- Right-hand float of a 4.5 kg pool-skimming catamaran; carries half its weight, 22 N.
- Datum: x outboard from the craft's centreline, y aft from its middle, z up from the ground.
- A deck closes it watertight at z = 125. The deck starts at y = -162; ahead of it the hull itself rises to z = 131, under the upper shell. Ahead of y = -104 it must flood, for trim, and empty when the craft hangs by its nose.
- Drive pod: seat at z = 68, shaft at x = 145, z = 33.5. Screws (2.9 mm) at x = 124 and 166, y = 184; 3 mm pegs at the same x, y = 173. A 10 mm plug passes up at x = 145, y = 177. The propeller guard's radius is 30.8 and must not touch the ground.
- Guide wheel, 58 mm, on an upright M5 axle at x = 211, y = -221, seated at z = 52; it must meet walls first.
- Ground bar: 2.9 mm screws at x = 195; y = -176, z = 30 and y = 144, z = 5.
- Bow grille: fills the bow's open front from z = 55 up; its outer edge ends inside the hull's side at y = -222. Two M4 nuts in the inner bow face, at y = -181, z = 117 and y = -187, z = 67.
- Sun, pool water. 20,000 a year.

The float must be tight, stand on the ground and carry five neighbours, so I mould it in one piece. ASA stands the sun. Its 2.5 mm walls are open at the top, where the deck is welded to their whole width. The hot plate melts about 1 mm off the rim, and on a rim moulded at z = 125 the deck would sit that much too low. So the rim, the bulkhead and the plug's tube are moulded 1 mm higher where the deck meets them, at z = 126. The deck's own beads melt as much, and I ask its designer for the same 1 mm on them.

The bottom lies at z = 30 and rises to 68 between y = 85 and 158, to make room for the pod. Beside the propeller a hollow skeg reaches down to z = 0. The stern stands on it with the guard 2.7 mm clear, and the ground bar carries the craft farther forward. The skeg's room adds buoyancy at the stern.

A bulkhead at y = -104 closes the dry part. It is 4.2 mm thick at its foot and 2.4 at the weld. A drain near the bow and a 40 x 6 mm slot at the bulkhead's foot empty the flooded part.

Pod and bar screws enter blind bosses with 2 mm left above the pilot holes, so no screw opens the float. The plug rises through a tube of 12 mm bore. The side stays within x = 237, 3 mm inside the wheel. The nut holes lie across the tool's opening and are drilled.

CAD program (build123d, mm):

```python
"""Starboard hull. It is drawn as its port twin and mirrored at the end, so outboard is -x here: the brief's x = 145 lies at x = -145."""

from functools import cache
from math import atan, cos, radians, sqrt, tan
from build123d import *

WALL = 2.5
DRAFT = 1.0
PILOT = 2.3
BOSS = 6.5
KEEL = 30
LEDGE = 55
SHEER = 131
BOW_Y, STERN_Y, INNER_X = (-229, -230.5), (239, 243), (114, 111.5)
FUNNEL_X, FUNNEL_Y, FUNNEL_ANGLE = (159.5, 149.5), -175, 17.5
TIP_X, TIP_ANGLE = (209, 205), 35
SIDE_ROWS = [(-250, 222.5, 228), (-150, 219, 235), (-50, 218, 237), (20, 219, 235.5), (85, 219, 231.5), (160, 215, 223), (260, 200, 205)]  # y, x at keel, x at sheer
SIDE_BELLY = [0, 2, 3, 3, 2, 1, 0]  # how far the side swells half way up
BILGE, STERN_R = 7, 22
COUNTER, COUNTER_Y = 68, (85, 158)  # the stern rises over the propeller
SKEG_PLAN = [(179, 45), (210, 45), (209, 160, 200), (199, 238.5, 9), (179, 238.5, 9)]  # a hollow keel beside the propeller, on which the stern stands and floats
SKEG_Y, SKEG_R, SKEG_DRAFT = (55, 110, 158, 172), 5, 1.5  # it leaves the keel, carries the bar's foot, and steps down to its heel
BULKHEAD_Y, FLOAT_FRONT = -104, -162  # the bow floods as far as the bulkhead, which trims the boat level
RIM_Z = 126  # as moulded under the deck: the hot plate melts 1 mm off it, down to the weld at 125
CONDUIT_BORE = 12
DRAIN = (165.5, -190)  # lets the water out of the bow
LIMBER, LIMBER_SIZE = (180, BULKHEAD_Y - 6), (40, 6)  # a slot at the bulkhead's foot empties the bow when the robot hangs by its handle
GRILLE_SCREWS = [(-181, 117), (-187, 67)]
NUT_HOLE = 5.6
GRILLE_RETURN = -222  # where its outer edge ends
WHEEL_X = 211
WHEEL_Y = -221
WHEEL_D = 58
LEDGE_THICK = 3
POD_X = 145
POD_Y = 200
POD_SCREW = (21, 16)
POD_CABLE = 23
POD_PEG = (21, 27)
POD_PEG_SIZE = (3, 2.5)
BAR_X = 195
BAR_D = 5
BAR_FEET = [(-176, KEEL), (144, BAR_D)]


def both(places):
    """Port places, and their twins to starboard."""
    return [(side * x, *rest) for side in (1, -1) for x, *rest in places]


def lean(height, draft=DRAFT):
    return abs(height) * tan(radians(draft))


def rectangle(x0, x1, y0, y1, radius=0):
    return [(x0, y0, radius), (x1, y0, radius), (x1, y1, radius), (x0, y1, radius)]


def outline(corners, z=0, grow=0):
    """A closed wire at height z through corners (x, y, radius), moved outward by grow."""
    points = [Vector(c[0], c[1], z) for c in corners]
    hand = 1 if sum(a.cross(b).Z for a, b in zip(points, points[1:] + points[:1])) > 0 else -1
    runs = []
    for k, point in enumerate(points):
        come, go = (point - points[k - 1]).normalized(), (points[(k + 1) % len(points)] - point).normalized()
        mitre = (come + go).cross(Vector(0, 0, hand)) / (1 + come.dot(go))
        point, convex = point + mitre * grow, 1 if come.cross(go).Z * hand > 0 else -1
        if len(corners[k]) < 3 or not corners[k][2]:
            runs.append([point])
            continue
        radius = corners[k][2] + convex * grow
        reach = radius * sqrt(mitre.length**2 - 1)
        runs.append([point - come * reach, point - mitre.normalized() * (convex * radius * (mitre.length - 1)), point + go * reach])
    edges = []
    for run, after in zip(runs, runs[1:] + runs[:1]):
        edges += [Edge.make_three_point_arc(*run)] if len(run) == 3 else []
        edges.append(Edge.make_line(run[-1], after[0]))
    return Wire(edges)


def drafted(corners, z0, z1, draft=DRAFT, grow=0, on=Plane.XY):
    """The outline drawn from z0 to z1 along the plane's normal, narrowing by the draft."""
    if not draft:
        return Solid.extrude(Face(on * outline(corners, z0, grow)), on.z_dir * (z1 - z0))
    return Solid.make_loft([on * outline(corners, z0, grow), on * outline(corners, z1, grow - lean(z1 - z0, draft))], ruled=True)


def across(profile, x0, x1):
    """A (y, z, radius) profile drawn straight along x."""
    return drafted(profile, x0, x1, 0, on=Plane.YZ)


def turned(profile, at=(0, 0, 0), axis=(0, 0, 1)):
    """An (r, z) profile revolved about the axis."""
    solid = Solid.revolve(Face(Plane.XZ * outline(profile)), 360, Axis.Z)
    return solid.moved(Plane(at, z_dir=axis).location)


def peg(d, z0, z1, at=(0, 0), draft=0):
    """A round peg or hole along z, d across at z0 and narrowing toward z1."""
    return turned([(0, z0), (d / 2, z0), (d / 2 - lean(z1 - z0, draft), z1), (0, z1)], (*at[:2], 0))


def boss(at, face, root):
    return peg(BOSS, face, root, at, -DRAFT)


def pilot(at, face, depth):
    """A pilot hole with its lead-in; a negative depth runs down."""
    way, r = 1 if depth > 0 else -1, PILOT / 2
    return turned([(0, -way), (r + 0.4, -way), (r + 0.4, 0), (r + 0.05, 0.6 * way), (r + 0.05 - lean(depth, 0.6), depth), (0, depth)], (*at[:2], face))


def at_level(keel_and_sheer, z):
    return keel_and_sheer[0] + (keel_and_sheer[1] - keel_and_sheer[0]) * (z - KEEL) / (SHEER - KEEL)


def funnel_x(y, z, inset=0):
    """The hull's inner face at the bow, which narrows the intake."""
    return at_level(FUNNEL_X, z) - (y - FUNNEL_Y) * tan(radians(FUNNEL_ANGLE)) + inset / funnel_normal().X


def funnel_normal():
    return Vector(1, tan(radians(FUNNEL_ANGLE)), (FUNNEL_X[0] - FUNNEL_X[1]) / (SHEER - KEEL)).normalized()


def stem_y(x, z, inset=0):
    """The slanted face between the bow's tip and the funnel."""
    return at_level(BOW_Y, z) + (at_level(TIP_X, z) - x) * tan(radians(TIP_ANGLE)) + inset / cos(radians(TIP_ANGLE))


def bow_corner(z, funnel_inset, stem_inset):
    """Where the slanted face meets the funnel."""
    x = funnel_x(stem_y(0, z, stem_inset), z, funnel_inset) / (1 - tan(radians(TIP_ANGLE)) * tan(radians(FUNNEL_ANGLE)))
    return x, stem_y(x, z, stem_inset)


def bow_tip(z, inset):
    return at_level(TIP_X, z) + inset * tan(radians(TIP_ANGLE / 2)), at_level(BOW_Y, z) + inset


def side_plan(side, stern, inner, z):
    """A float's plan: its curved side, a sharp stern corner, and the corners of its inner side."""
    ys = [row[0] for row in SIDE_ROWS]
    curve = Edge.make_spline([(x, y, z) for x, y in zip(side, ys)], parameters=ys)
    curve = curve.trim(0, curve.param_at_point(curve.intersect(Plane.XZ.offset(-stern))[0]))
    points = [curve @ 1, *(Vector(x, y, z) for x, y, _ in inner), curve @ 0]
    face = Face(Wire([curve, *(Edge.make_line(a, b) for a, b in zip(points, points[1:]))]))
    return face, points


def round_off(face, points, radii):
    for point, radius in zip(points, radii):
        if radius:
            face = face.fillet_2d(radius, [face.vertices().sort_by_distance(point)[0]])
    return face.outer_wire()


def hull_ring(z, inset):
    stern, inner, bow = at_level(STERN_Y, z) - inset, at_level(INNER_X, z) + inset, SIDE_ROWS[0][0]
    throat = FUNNEL_Y + (funnel_x(FUNNEL_Y, z, inset) - inner) / tan(radians(FUNNEL_ANGLE))
    corners = [(inner, stern, 14 - inset), (inner, throat, 60 - inset), (funnel_x(bow, z, inset), bow, 0)]
    share = at_level((0, 1), z)
    face, points = side_plan([at_level(row[1:], z) + belly * 4 * share * (1 - share) - inset for row, belly in zip(SIDE_ROWS, SIDE_BELLY)], stern, corners, z)
    return round_off(face, points, [STERN_R - inset, *(c[2] for c in corners)])


def bow_plan(z, inset):
    far = (100, stem_y(100, z, inset))
    return outline([(*bow_tip(z, inset), 16 - inset), (260, at_level(BOW_Y, z) + inset), (260, 280), (100, 280), far], z)


@cache
def hull_body(inset=0):
    """The port float as a solid, or with an inset the room inside it."""
    top, (y0, y1) = SHEER + bool(inset), COUNTER_Y
    slide = inset * tan(atan((COUNTER - KEEL) / (y1 - y0)) / 2)
    bottom = [(-270, KEEL + inset), (y0 - slide, KEEL + inset, 70 - inset), (y1 - slide, COUNTER + inset, 30 + inset), (270, COUNTER + inset), (270, 150), (-270, 150)]
    body = (Solid.make_loft([hull_ring(KEEL - 5 + (top - KEEL + 5) * k / 3, inset) for k in range(4)]) & across(bottom, 90, 260)).solid()
    bilge = [e for e in body.edges() if e.bounding_box().max.Z < COUNTER + 5 and e.bounding_box().size.X < 110 and e.bounding_box().size.Y > 1 or e.bounding_box().min.Y > 230 and e.bounding_box().max.Z < COUNTER + 5]
    body = body.fillet(BILGE - inset, [e for e in bilge if e.bounding_box().max.Y > -249])
    body = (body & Solid.make_loft([bow_plan(z, inset) for z in (KEEL - 5, SHEER + 5)], ruled=True)).solid()
    return (body - peg(WHEEL_D + 5 + 2 * inset, LEDGE - LEDGE_THICK * (not inset), KEEL - 5, (WHEEL_X, WHEEL_Y), -1.5)).solid()


def skeg(inset=0):
    """The skeg as a solid, or with an inset the room inside it."""
    (y0, y1, y2, y3), top = SKEG_Y, COUNTER + 5
    profile = [(y0 - 15, KEEL + 10), (y1, BAR_D, 25), (y2, BAR_D, 15), (y3, 0, 15), (260, 0), (260, 90), (y0 - 15, 90)]
    body = (drafted(SKEG_PLAN, top, -1, SKEG_DRAFT, lean(top - COUNTER, SKEG_DRAFT) - inset) & drafted(profile, 160, 230, 0, -inset, Plane.YZ)).solid()
    sole = [f for f in body.faces() if f.normal_at().Z < -0.5]
    return body.fillet(SKEG_R - inset, [e for e in body.edges() if sum(e in f.edges() for f in sole) == 1 and e.bounding_box().max.Y > y0])


def hull_side_x(z):
    """The inner face of the hull's side at the bow."""
    return at_level((SIDE_ROWS[0][1], SIDE_ROWS[0][2] + 1.5), z) - WALL


def grille_opening():
    def plan(z, gap):
        x, y = bow_corner(z, 0, WALL + 0.3)
        return outline([(hull_side_x(z) - 0.6, -240), (hull_side_x(z) - 0.6, -205), (x + 12, y + gap), (x - 12, y + gap), (x - 12, -240)], z)
    return Solid.make_loft([plan(LEDGE, 0.8), plan(SHEER + 2, 2.4)], ruled=True)


def grille_screw_planes(inset):
    """A plane on each screw's axis, that far inside the funnel's face, its normal pointing into the hull."""
    return [Plane(Vector(funnel_x(y, z), y, z) + funnel_normal() * inset, x_dir=funnel_normal().cross(Vector(0, 0, 1)), z_dir=funnel_normal()) for y, z in GRILLE_SCREWS]


def grille_screw_holes(d):
    return [peg(d, -6, 6).moved(plane.location) for plane in grille_screw_planes(0)]


def float_seat(gap=0):
    """Where the float deck takes the place of the hull's top, from the moulded rim upward."""
    return drafted(rectangle(60, 300, FLOAT_FRONT + gap, 300), RIM_Z - bool(gap) * 2, SHEER + 30, -3)


def conduit():
    return POD_X, POD_Y - POD_CABLE


def grille_stop():
    """A rib inside the hull's side, which backs the grille's outer edge."""
    plan = lambda z, less: outline(rectangle(hull_side_x(z) - 3.6, hull_side_x(z) + 1, GRILLE_RETURN + 0.2 + less, GRILLE_RETURN + 2.4 - less), z)
    return Solid.make_loft([plan(LEDGE - 1, 0), plan(LEDGE + 45, lean(46, 0.6))], ruled=True)


def drain():
    return turned([(0, KEEL - 2), (5.5, KEEL - 2), (4.2, KEEL + 17, 3.5), (0, KEEL + 17)], (*DRAIN, 0))


def hull_bosses():
    """Blind bosses for the pod and the anti-stranding bar, as (x, y, level of the hull's bottom)."""
    return [(POD_X + s * POD_SCREW[0], POD_Y - POD_SCREW[1], COUNTER) for s in (-1, 1)] + [(BAR_X, y, z) for y, z in BAR_FEET]


@cache
def make_port_hull(drilled=True):
    bulkhead = drafted(rectangle(100, 250, BULKHEAD_Y - 2.1, BULKHEAD_Y + 2.1), KEEL, RIM_Z + 1, 0.55)
    pegs, (peg_d, peg_long) = [(POD_X + x, POD_Y - y) for x, y in both([POD_PEG])], POD_PEG_SIZE
    with BuildPart() as hull:
        add([hull_body(), skeg()])
        add(hull_body(WALL) + skeg(WALL) - bulkhead, mode=Mode.SUBTRACT)
        add(peg(CONDUIT_BORE + 2 * WALL + 1.2, RIM_Z + 1, COUNTER + 1, conduit(), -0.6))
        add([float_seat(), grille_opening()], mode=Mode.SUBTRACT)
        add(grille_stop())
        add([boss(at, at[2] + 13.5, at[2] + 1) for at in hull_bosses()] + [peg(BOSS + 1, COUNTER + 5.5, COUNTER + 1, at, -DRAFT) for at in pegs])
        add([pilot(at, at[2], 11.5) for at in hull_bosses()] + [peg(peg_d + 0.2, COUNTER - 1, COUNTER + peg_long + 0.5, at, DRAFT) for at in pegs], mode=Mode.SUBTRACT)
        add(peg(CONDUIT_BORE + 1.2, RIM_Z + 1, COUNTER - 1, conduit(), 0.6), mode=Mode.SUBTRACT)
        add([drain(), peg(5.3, LEDGE - 5, LEDGE + 2, (WHEEL_X, WHEEL_Y))], mode=Mode.SUBTRACT)
        with BuildSketch(Plane.XY.offset(KEEL)), Locations(LIMBER):
            SlotOverall(*LIMBER_SIZE)
        extrude(amount=WALL, taper=-DRAFT, mode=Mode.SUBTRACT)
        if drilled:
            add(grille_screw_holes(NUT_HOLE), mode=Mode.SUBTRACT)
    return hull.part


result = mirror(make_port_hull(), Plane.YZ)
```
